This piece closes a desktop tube audio unit from below and carries its electronics. Datum: on its underside, below the middle of the housing's top face; x right, y back, z up, in mm.

- Housing: room x ±98.7, y -67.7 to 62 at floor level; above that nothing behind y 59.5 or over z 43. Four M3 screws from below, x ±94, y -50 and 46, into 6.5 bosses.
- Main board: underside z 8, M3 fixings at x -66, 0, 66 and y -48, -13, 45.
- Upright tube board: rear face y 51, M3 fixings at x ±32.75, z 21 and 36; x ±60, z 19.
- Rear access: power plug, 10 across, at x -78, z 16.1; USB plug, 12.35 x 6.5, at x 78, z 11.2; snap-in switch needing 8.5 wide x 13.5 high at x -78, z 31.
- Feet, 16 across, at x ±80, y -56 and 47; up to 61 N on one.
- Air inlet of 1,000 mm² below the tubes (y -2 to 41), finger-safe.
- 2,500 a year, without special tooling.

One sheet can carry both boards if its rear edge is bent up, so the base is 1.5 mm DC01 steel, turret punched, bent once and zinc plated. That needs only stock tools.

The flange is 180 mm wide and 42 mm high, with its outer face at y 59. Notches 3 mm wide run 2 mm past the bend line, so the bend does not tear the side wings.

Fifteen 4.2 mm holes take clinch standoffs, which give threads that 1.5 mm sheet cannot. The standoff holes nearest the bend stay almost 9 mm from it.

Nineteen slots of 24 x 3 mm open 1,330 mm² and leave 4 mm webs. A finger cannot enter.

A foot pushes with up to 61 N, and the front ones lie farthest from a boss's edge, at 12 mm. On a strip as wide as the foot, 16 mm, that is 732 / 6 = 122 MPa, under yield.

The USB opening is 14 x 8 mm and the power plug's hole 11 mm, so both plugs pass through the sheet.

The part in FreeCAD (millimetres):

```python
"""Base."""

import math

import FreeCAD as App
import Part
from FreeCAD import Vector

BOSS_X = 94
BOSS_YS = (-50, 46)
BOSSES = [(s * BOSS_X, y) for s in (-1, 1) for y in BOSS_YS]
POWER_X, USB_X = -78, 78
SHEET, BEND_R = 1.5, 1.5
BASE_W, BASE_FRONT, BASE_REAR = 196, -67, 61
FLANGE_W, FLANGE_H, FLANGE_Y = 180, 42, 59  # FLANGE_Y is its outer face
RELIEF_W, RELIEF_Y = 3, 54
VENT_L, VENT_W, VENT_PITCH, VENTS, VENT_Y = 24, 3, 7, 19, 6
SCREW_HOLE, STANDOFF_D, STANDOFF_L = 3.6, 4.2, 8  # M3 screws and clinch standoffs
DC_HOLE, DC_AXIS = 11, 6.5  # for a 5.5 x 2.1 barrel plug
USB_OPENING, USB_R, USB_AXIS = (14, 8), 1, 1.6  # clears a USB-C plug's 12.35 x 6.5 overmould, even a square one
SWITCH_CUT = (8.5, 13.5)
SWITCH_Z = 31
TUBE_XS = (-47.5, -18, 18, 47.5)
TUBE_Z = 28.5
TAB_Y = -13
PCB = 1.6
MAIN_XS = (-66, 0, 66)
MAIN_HOLES = [(x, y) for y in (-48, 45, TAB_Y) for x in MAIN_XS]
RISER_HOLES = [(s * (TUBE_XS[2] + TUBE_XS[3]) / 2, y) for s in (-1, 1) for y in (-7.5, 7.5)]  # its standoffs stay 6 from the flange's edge
RISER_HOLES += [(s * 60, -9.5) for s in (-1, 1)]  # beyond the outer sockets
MAIN_TOP = STANDOFF_L + PCB

root, bend = FLANGE_Y - SHEET - BEND_R, SHEET + BEND_R


def vent(x):
    r, y1, y2 = VENT_W / 2, VENT_Y - (VENT_L - VENT_W) / 2, VENT_Y + (VENT_L - VENT_W) / 2
    edges = [
        Part.LineSegment(Vector(x + r, y1, 0), Vector(x + r, y2, 0)).toShape(),
        Part.Arc(Vector(x + r, y2, 0), Vector(x, y2 + r, 0), Vector(x - r, y2, 0)).toShape(),
        Part.LineSegment(Vector(x - r, y2, 0), Vector(x - r, y1, 0)).toShape(),
        Part.Arc(Vector(x - r, y1, 0), Vector(x, y1 - r, 0), Vector(x + r, y1, 0)).toShape(),
    ]
    return Part.Face(Part.Wire(edges)).extrude(Vector(0, 0, SHEET))


# the right half of the sheet's outline, with the bend relief
half = [
    (BASE_W / 2, BASE_FRONT),
    (BASE_W / 2, BASE_REAR),
    (FLANGE_W / 2 + RELIEF_W, BASE_REAR),
    (FLANGE_W / 2 + RELIEF_W, RELIEF_Y),
    (FLANGE_W / 2, RELIEF_Y),
    (FLANGE_W / 2, root),
]
outline = half + [(-x, y) for x, y in reversed(half)]
outline = Part.makePolygon([Vector(x, y, 0) for x, y in outline + outline[:1]])
sheet = Part.Face(outline).extrude(Vector(0, 0, SHEET))
holes = [Part.makeCylinder(SCREW_HOLE / 2, SHEET, Vector(x, y, 0)) for x, y in BOSSES]
holes += [Part.makeCylinder(STANDOFF_D / 2, SHEET, Vector(x, y, 0)) for x, y in MAIN_HOLES]
holes += [vent((i - (VENTS - 1) / 2) * VENT_PITCH) for i in range(VENTS)]
sheet = sheet.cut(holes)

# the rear flange
c = math.sqrt(0.5)
x = -FLANGE_W / 2
outer_foot, outer_bend = Vector(x, root, 0), Vector(x, FLANGE_Y, bend)
outer_top, inner_top = Vector(x, FLANGE_Y, FLANGE_H), Vector(x, FLANGE_Y - SHEET, FLANGE_H)
inner_bend, inner_foot = Vector(x, FLANGE_Y - SHEET, bend), Vector(x, root, SHEET)
profile = Part.Wire([
    Part.Arc(outer_foot, Vector(x, root + bend * c, bend - bend * c), outer_bend).toShape(),
    Part.LineSegment(outer_bend, outer_top).toShape(),
    Part.LineSegment(outer_top, inner_top).toShape(),
    Part.LineSegment(inner_top, inner_bend).toShape(),
    Part.Arc(inner_bend, Vector(x, root + BEND_R * c, bend - BEND_R * c), inner_foot).toShape(),
    Part.LineSegment(inner_foot, outer_foot).toShape(),
])
flange = Part.Face(profile).extrude(Vector(FLANGE_W, 0, 0))


def flange_hole(d, x, z):
    return Part.makeCylinder(d / 2, SHEET, Vector(x, FLANGE_Y, z), Vector(0, -1, 0))


def flange_window(size, x, z):
    w, h = size
    return Part.makeBox(w, SHEET, h, Vector(x - w / 2, FLANGE_Y - SHEET, z - h / 2))


openings = [
    flange_hole(DC_HOLE, POWER_X, MAIN_TOP + DC_AXIS),
    flange_window(SWITCH_CUT, POWER_X, SWITCH_Z),
]
openings += [flange_hole(STANDOFF_D, x, TUBE_Z + z) for x, z in RISER_HOLES]
usb_opening = flange_window(USB_OPENING, USB_X, MAIN_TOP + USB_AXIS)
usb_opening = usb_opening.makeFillet(USB_R, [e for e in usb_opening.Edges if e.BoundBox.YLength > SHEET / 2])

result = sheet.fuse(flange).cut(openings + [usb_opening]).removeSplitter()
Part.show(result)
```
